Where three power leads leave a motor, this part must close their slot against a 2.5 mm probe pushed with 3 N, insulate the splices and ease the bend. Measured from the airframe face (z = 0), the slot runs from 114 to 134 mm diameter, 19 mm wide with 2 mm corners, in a cover whose inner face is at z = 4 and whose outer face slopes at 3° from z = 0.3 at radius 51.5; leads and splices are 3.9 mm thick, the splices lie from z = 3.4 to -8.6, and the centres are at radius 64 on the slot's middle line and at 59.95, 2.34 to each side. A screen on the inner face stands back 1 mm all round, there is free room up to z = 6 and below the cover, the winding nearby is hot, and 500 are needed yearly.

Heat, insulation and a snap fit call for silicone. It is moulded clear, so the splices can be inspected.

The section is a band between two edges. The band is 0.1 larger than the slot all round and seals along its whole outline. Inside the cover a flange 1 thick overlaps by 0.8 and clears the screen by 0.2. Outside, a lip overlaps by 0.5. The lip is 20 x 11 against a 19 x 10 slot, so it must squeeze by 5% and 9% to pass; a 0.5 chamfer leads it in. A bed of neutral-curing sealant takes up the cover's slope.

Three 3.7 mm bores grip the 3.9 mm leads and splices. Their inner mouths flare to guide the leads in. A boot with 1.1 mm walls runs 12 below the airframe face, past the end of the splices, so the leads bend beyond the solder.

The mould parts at the flange's shoulder, which keeps flash off the sealing band.

The part in CadQuery (millimetres):

```python
"""Grommet. It fills the slot, insulates the splices and eases the leads' bend; it is clear, so the coils behind it stay in view"""

import math
import cadquery as cq

EDGE, LEAD_IN = 0.3, 0.5
BEVEL_D = 103
COVER_T = 4
BEVEL_H = 0.3
COVER_SLOPE = 3
SLOT_W, SLOT_IN_D, SLOT_OUT_D, SLOT_R = 19, 114, 134, 2
LEAD_D = 3.9
LEAD_AT_R = 61.3
LEAD_SPREAD = 2.7
LEAD_ANGLES = (0, 120, 240)  # the leads U, V and W round the trefoil
GROMMET_SQUEEZE, GROMMET_LIP, GROMMET_FLANGE, GROMMET_T, GROMMET_MOUTH, BOOT_WALL, BOOT_L = 0.1, 0.5, 0.8, 1, 45, 1, 12
GROMMET_BORE = LEAD_D - 2 * GROMMET_SQUEEZE


def polar(r, angle):
    return r * math.cos(math.radians(angle)), r * math.sin(math.radians(angle))


def lead_slot(play, z, height):
    r_in, r_out, y = SLOT_IN_D / 2 - play, SLOT_OUT_D / 2 + play, SLOT_W / 2 + play
    x_in, x_out = math.sqrt(r_in**2 - y**2), math.sqrt(r_out**2 - y**2)
    return (
        cq.Workplane("XY", origin=(0, 0, z))
        .moveTo(x_in, -y)
        .lineTo(x_out, -y)
        .threePointArc((r_out, 0), (x_out, y))
        .lineTo(x_in, y)
        .threePointArc((r_in, 0), (x_in, -y))
        .close()
        .extrude(height)
        .edges("|Z")
        .fillet(SLOT_R + play)
    )


def cover_face_z(r):
    """The height of the slope outside the bevel."""
    return BEVEL_H + (r - BEVEL_D / 2) * math.tan(math.radians(COVER_SLOPE))


def trefoil(r, spread):
    """The places of U, V and W, out along the slot's middle and across it."""
    return [(r + out, across) for out, across in (polar(spread, angle) for angle in LEAD_ANGLES)]


LEAD_PLACES = trefoil(LEAD_AT_R, LEAD_SPREAD)

lip_top, wall = cover_face_z(SLOT_IN_D / 2 - GROMMET_LIP), LEAD_D / 2 + BOOT_WALL

boot = (
    cq.Workplane("XY", origin=(0, 0, -BOOT_L))
    .polyline(LEAD_PLACES)
    .close()
    .offset2D(wall, "arc")
    .extrude(BOOT_L + lip_top)
    .faces("<Z")
    .edges()
    .fillet(LEAD_IN)
)

grommet = (
    lead_slot(GROMMET_LIP, lip_top - GROMMET_T, GROMMET_T)
    .faces("<Z")
    .edges()
    .chamfer(LEAD_IN)
    .union(lead_slot(GROMMET_SQUEEZE, lip_top, COVER_T - lip_top))
    .union(lead_slot(GROMMET_FLANGE, COVER_T, GROMMET_T))
    .union(boot)
    .faces(">Z")
    .workplane(origin=(0, 0, 0))
    .pushPoints(LEAD_PLACES)
    .cskHole(GROMMET_BORE, GROMMET_BORE + 2 * EDGE, GROMMET_MOUTH, depth=2 * BOOT_L)
)

result = grommet
```
